- Keeps two small ball bearings apart on the countershaft of a robot's belt drive.
- Bearings: type 698, 8 x 19 x 6 mm. The outer rings sit in one housing, between a lip and a circlip 26 mm apart.
- Shaft: 8.0 mm. It turns with the inner rings, whose shoulders are 11.5 mm across; the spacer may touch nothing else of the bearings.
- A pulley's hub and the shaft's head close on the inner rings from outside, with about 100 N.
- Greased, enclosed, up to 1,600 rpm.
- 40 a year.

The lip and circlip leave 26 − 2 x 6 = 14 mm between the bearings, and that is the spacer's length. It is the size that matters: a longer ring would push the inner rings apart and press both bearings against lip and circlip. So the ring is turned and parted from C45 bar, then faced to length, which also makes its ends parallel.

The outside is 11 mm, under the inner rings' 11.5 mm shoulders, so it turns with them and clears the outer rings. The 8.2 mm bore slides over the shaft and leaves the centring to the bearings.

That leaves an end face of about 42 mm², where 100 N is 2.4 MPa. Tumbling removes burrs that could get into the bearings, and the ring is blackened against rust.

The model, in FreeCAD:

```python
"""Bearing spacer."""

import FreeCAD as App
import Part
from FreeCAD import Vector

CARTRIDGE_LENGTH = 28
CARTRIDGE_LIP = 2
BEARING_698 = 6

SPACER_SIZE = (11, 8.2, CARTRIDGE_LENGTH - CARTRIDGE_LIP - 2 * BEARING_698)


def rod(d, z0, z1):
    return Part.makeCylinder(d / 2, z1 - z0, Vector(0, 0, z0))


p = rod(SPACER_SIZE[0], 0, SPACER_SIZE[2])
p = p.cut(rod(SPACER_SIZE[1], 0, SPACER_SIZE[2]))

result = p
Part.show(result)
```
